The 45 kg battery of a cleaning robot slides in sideways over the deck and rests on two supports, 200 mm apart. This is one support; 3,000 are needed a year. Datum: the deck's top face, at the machine's middle.

- The battery's underside lies 48 mm above the deck.
- The frame's side plates have their inner faces 235 mm to each side.
- While the battery slides in, half its weight (221 N) can bear on any one point.
- Cables 5 mm thick cross under the battery, 55 to 80 mm to each side of the middle and 5 to 31 mm above the deck.
- The machine jolts over thresholds.

An upright strip of 5 mm S235 is stiff in the direction of the load and needs no bending. It is laser-cut 470 x 48 mm, fills the space between the side plates, and is welded to them and to the deck.

Two arches let the cables through. Each is 160 mm wide and 33 mm high, which clears the highest cable by 2 mm. Between them stands a 60 mm foot, with 45 mm feet at the ends.

Over an arch 15 mm of height is left. With 221 N at mid-span and no help from the ends, the stress is 221 x 160 / 4 / (5 x 15² / 6) = 47 MPa. A jolt of three times the weight gives 141 MPa, still under the 235 MPa yield.

The part in build123d (millimetres):

```python
"""Battery rail. The loom passes under its arches. z = 0 lies on the floor, 352 mm under the deck's top face."""

import math
from build123d import *

SUB = Mode.SUBTRACT


def pair(u, centre=0):
    return centre - u, centre + u


def rect(u0, u1, v0, v1, r=0):
    return [(u0, v0, r), (u1, v0, r), (u1, v1, r), (u0, v1, r)]


def oblong(centre, w, h, r=0):
    return rect(*pair(w / 2, centre[0]), *pair(h / 2, centre[1]), r)


FRAME_X = 240
DECK_Z = 352
FRAME_T = 5
BATTERY, BATTERY_SIZE = (-502, 484), (276, 168)  # y, z; it slides out to the left
WAY = {"x": Vector(1, 0, 0), "y": Vector(0, 1, 0), "z": Vector(0, 0, 1)}


def plane(axis, at):
    return {"x": Plane.YZ.offset(at), "y": Plane.XZ.offset(-at), "z": Plane.XY.offset(at)}[axis]


def outline(corners):
    """A sketch of straight sides and rounded corners."""
    spots, edges, ends = [Vector(*c[:2]) for c in corners], [], []
    for k, p in enumerate(spots):
        a, b = (spots[k - 1] - p).normalized(), (spots[(k + 1) % len(spots)] - p).normalized()
        radius, half = corners[k][2] if len(corners[k]) > 2 else 0, math.radians(a.get_angle(b)) / 2
        ends.append((p + a * (radius / math.tan(half)), p + b * (radius / math.tan(half))))
        if radius:
            edges.append(Edge.make_three_point_arc(ends[-1][0], p + (a + b).normalized() * (radius / math.sin(half) - radius), ends[-1][1]))
        else:
            edges.append(None)
    sides = [Edge.make_line(ends[k - 1][1], ends[k][0]) if (ends[k - 1][1] - ends[k][0]).length > 1e-6 else None for k in range(len(spots))]
    return Face(Wire([e for side, arc in zip(sides, edges) for e in (side, arc) if e is not None]))


def sketch(shape):
    return shape if isinstance(shape, Face) else outline(shape)


def pad(axis, shape, a, b, mode=Mode.ADD):
    """Extrudes a sketch from a to b along the axis."""
    extrude(plane(axis, a) * sketch(shape), amount=abs(b - a), dir=WAY[axis] * math.copysign(1, b - a), mode=mode)


def cut(axis, shape, a, b):
    pad(axis, shape, a, b, SUB)


half, top = FRAME_X - FRAME_T, BATTERY[1] - BATTERY_SIZE[1] / 2
with BuildPart() as rail:
    pad("y", rect(-half, half, DECK_Z, top), *pair(FRAME_T / 2))
    for x in pair(110):
        cut("y", oblong((x, DECK_Z), 160, 66, 12), *pair(FRAME_T / 2))

result = rail.part
```
